A servo's output gear turns its arm 95 degrees each way, under 6.5 N m at stall and 270 N of sideways pull at height 22.3 mm. Heights start at the lower bearing's underside: two bearings, 6.35 x 12.7 x 3.175 mm, start at 0 (inner ring on a fixed boss) and 11.7 (outer ring fixed); a nine-tooth pinion (module 0.6, 25 degrees, shift +0.3) drives it at 3:1 from 10.8 mm away, between 3.2 and 8.4, under a coaxial 14.4 mm wheel that reaches 11.4. Stop walls meet a 2.4 mm wide stop 95 degrees either way from the side opposite the pinion, at radii 6.45 to 8.6, heights 8.5 to 11.7; a 6 x 1 mm O-ring sits at 15.1 to 16.2; a sensor sleeve, 5.5 x 3.1 mm, enters from below to 7.5; arms use a 25-tooth, 5.9 mm spline from 17.2 to 21.5 and an M3 screw; make 1,200 yearly.

Gear, shaft, spline and stop are one piece of 420 stainless, hardened because the mesh carries about 800 N. It is turned from both ends and hobbed with 27 teeth over a 5 mm face.

The lower bearing's outer ring is pressed into the gear's hollow hub. The hub is 14.3 mm across, just under the tooth roots, which leaves 0.8 mm of wall. A 5.4 x 3 mm slot above it squeezes the sensor's sleeve.

The shaft is 6.9 mm below the upper bearing, which clears the overlapping wheel by 0.15 mm, then 6.345 mm in the bearing and 6 mm under the seal. At the spline's 5.3 mm root, round the M3 hole, 6.5 N m gives about 250 MPa.

The stop is a 2.4 mm lug reaching 7.5 mm radius on the side away from the pinion. It stands on the gear's face and blends into the shaft.

CAD program (CadQuery, mm):

```python
"""Output gear. Z counts from the servo's base: the lower bearing's underside, the brief's 0, is at Z = 25.7. The pinion is toward +X."""

import math
import cadquery as cq

EDGE_BREAK = 0.2
STAGE_4 = (0.6, 9, 27, 0.3, -0.3)  # this gear and its pinion: module, pinion teeth, wheel teeth, pinion's shift, wheel's shift
PRESSURE_ANGLE, BACKLASH = 25, 0.012  # each tooth is so much thinner
FILLET_H, FILLET_W = 0.45, 0.3  # of the teeth's roots, in modules
END_PLAY = 0.1
FACE_GAP = 0.2
OUTPUT_Z = 28.9
OUTPUT_T = 5
WHEEL_3_T = 3
WHEEL_3_Z = OUTPUT_Z + OUTPUT_T + FACE_GAP
GEARS_TOP_Z = WHEEL_3_Z + WHEEL_3_T
TOP_INSERT_Z = GEARS_TOP_Z + END_PLAY
GEAR_ROOM_Z = TOP_INSERT_Z + FACE_GAP
STOP_LUG_W, STOP_LUG_D, STOP_LUG_Z, STOP_LUG_BLEND = 2.4, 15, 37, 2.2  # the lug stands on the output gear, toward -X
BEARING_BORE, BEARING_D, BEARING_W, BEARING_FIT, BEARING_SLIP = 6.35, 12.7, 3.175, 0.01, 0.005
LOWER_BEARING_Z, UPPER_BEARING_Z = 25.7, GEAR_ROOM_Z
OUTPUT_HUB_D, SHOULDER_D, SHOULDER_R, SHOULDER_Z = 14.3, 6.9, 0.2, UPPER_BEARING_Z - END_PLAY
RELIEF_D, RELIEF_R, RELIEF_Z = 11, 0.5, 30.8  # clears the lower bearing's inner ring
POT_SLOT_L, POT_SLOT_W, POT_SLOT_Z = 5.4, 3, 33.2
SPLINE_TEETH = 25
SPLINE_D = 5.9
SPLINE_ROOT_D = 5.3
SEAL_LAND_D, SEAL_LAND_Z, JOURNAL_Z = 6, 40.7, 42.2
SPLINE_Z, SHAFT_TOP_Z, SHAFT_THREAD_Z = 42.8, 47.2, 41.6  # no hob is fine enough for the spline, so it is milled on an indexer
M3 = 3


def level(z):
    return cq.Workplane("XY", origin=(0, 0, z))


def polar(r, angle):
    return r * math.cos(math.radians(angle)), r * math.sin(math.radians(angle))


def circles(part, z, d):
    """The round edges of diameter d at height z."""
    return part.edges("%CIRCLE").filter(lambda e: abs(e.Center().z - z) < 1e-4 and abs(2 * e.radius() - d) < 1e-4)


def turned(*points):
    """A round piece, from the (diameter, z) pairs of its half section."""
    return cq.Workplane("XZ").polyline([(d / 2, z) for d, z in points]).close().revolve(360, (0, 0, 0), (0, 1, 0))


def tip_d(module, teeth, shift, addendum=1):
    return module * (teeth + 2 * shift + 2 * addendum)


def root_d(module, teeth, shift):
    return module * (teeth + 2 * shift - 2.5)


def flank(module, teeth, shift, outside, thinning):
    """One involute flank from the root's fillet to the tip, as (radius, degrees from the tooth's middle)."""
    a = math.radians(PRESSURE_ANGLE)
    base, start = module * teeth * math.cos(a) / 2, root_d(module, teeth, shift) / 2 + FILLET_H * module
    half = (math.pi / 2 + 2 * shift * math.tan(a) - thinning / module) / teeth + math.tan(a) - a
    rolls = [(r, math.sqrt(max((r / base) ** 2 - 1, 0))) for r in (start + (outside / 2 - start) * k / 4 for k in range(5))]
    return [(r, math.degrees(half - t + math.atan(t))) for r, t in rolls]


def toothed(z, module, teeth, shift, outside, thinning):
    """The outline of a gear at height z, with a tooth on +X."""
    side, pitch, root = flank(module, teeth, shift, outside, thinning), 360 / teeth, root_d(module, teeth, shift) / 2
    (start, waist), (tip, land) = side[0], side[-1]
    spread = math.degrees(FILLET_W * module / root)
    foot = [(root, waist + spread), (root + 0.3 * FILLET_H * module, waist + 0.35 * spread), (start, waist)]
    gear = level(z).moveTo(*polar(root, -waist - spread))
    for k in range(teeth):
        at = k * pitch
        if k:
            gear = gear.lineTo(*polar(root, at - waist - spread))
        rise = [polar(r, at - w) for r, w in side]
        fall = [polar(r, at + w) for r, w in reversed(side)]
        gear = (
            gear.threePointArc(*[polar(r, at - w) for r, w in foot[1:]])
            .spline(rise[1:], includeCurrent=True)
            .threePointArc(polar(tip, at), polar(tip, at + land))
            .spline(fall[1:], includeCurrent=True)
            .threePointArc(*[polar(r, at + w) for r, w in foot[1::-1]])
        )
    return gear.close()


def wheel_d(stage):
    return tip_d(stage[0], stage[2], stage[4])


def wheel_teeth(stage, z):
    return toothed(z, stage[0], stage[2], stage[4], wheel_d(stage), BACKLASH)


def spline_groove():
    """A V along Z that opens toward +X and runs out in a cone."""
    depth = 0.35
    vee = level(SPLINE_Z).polyline([(0, 0), (depth, -depth), (depth, depth)]).close().extrude(SHAFT_TOP_Z - SPLINE_Z + depth)
    cone = level(SPLINE_Z).polyline([(0, 0), (depth, -depth), (depth, 0)]).close().revolve(180, (0, 0, 0), (1, 0, 0))
    return vee.union(cone)


def stop_lug(z, height):
    """The lug, blended into the shaft's shoulder."""
    return (
        level(z).circle(SHOULDER_D / 2).extrude(height)
        .union(level(z).center(-STOP_LUG_D / 2, 0).rect(STOP_LUG_D, STOP_LUG_W).extrude(height))
        .edges("|Z")
        .filter(lambda e: -SHOULDER_D < e.Center().x < 0 and abs(e.Center().y) > 1)
        .fillet(STOP_LUG_BLEND)
        .intersect(level(z).circle(STOP_LUG_D / 2).extrude(height))
    )


seat, seat_z, gear_top = BEARING_D - BEARING_FIT, LOWER_BEARING_Z + BEARING_W, OUTPUT_Z + OUTPUT_T
journal = BEARING_BORE - BEARING_SLIP
shaft = turned(
    (0, LOWER_BEARING_Z), (OUTPUT_HUB_D, LOWER_BEARING_Z), (OUTPUT_HUB_D, gear_top), (SHOULDER_D, gear_top), (SHOULDER_D, SHOULDER_Z),
    (journal, SHOULDER_Z), (journal, SEAL_LAND_Z - EDGE_BREAK), (SEAL_LAND_D, SEAL_LAND_Z), (SEAL_LAND_D, JOURNAL_Z), (SPLINE_D, JOURNAL_Z + EDGE_BREAK),
    (SPLINE_D, SHAFT_TOP_Z - EDGE_BREAK), (SPLINE_D - 2 * EDGE_BREAK, SHAFT_TOP_Z), (0, SHAFT_TOP_Z),
)
p = wheel_teeth(STAGE_4, OUTPUT_Z).extrude(OUTPUT_T).union(shaft)
p = circles(p, gear_top, SHOULDER_D).fillet(SHOULDER_R)

# one tooth gap runs on through the lug's end
lug_h = STOP_LUG_Z - gear_top
p = p.union(stop_lug(gear_top, lug_h).intersect(wheel_teeth(STAGE_4, gear_top).extrude(lug_h)))

groove = spline_groove().val()
p = p.cut(cq.Workplane("XY").polarArray(SPLINE_ROOT_D / 2, 0, 360, SPLINE_TEETH).eachpoint(lambda loc: groove.moved(loc)))

# seat of the lower bearing, slot of the sensor's shaft, M3 thread
p = p.cut(turned(
    (0, LOWER_BEARING_Z), (seat + 2 * EDGE_BREAK, LOWER_BEARING_Z), (seat, LOWER_BEARING_Z + EDGE_BREAK), (seat, seat_z),
    (RELIEF_D, seat_z), (RELIEF_D, RELIEF_Z), (0, RELIEF_Z),
))
p = circles(p, RELIEF_Z, RELIEF_D).fillet(RELIEF_R)
p = p.cut(level(RELIEF_Z).slot2D(POT_SLOT_L, POT_SLOT_W).extrude(POT_SLOT_Z - RELIEF_Z))
p = p.cut(level(SHAFT_THREAD_Z).circle(M3 / 2).extrude(SHAFT_TOP_Z - SHAFT_THREAD_Z))

result = p
```
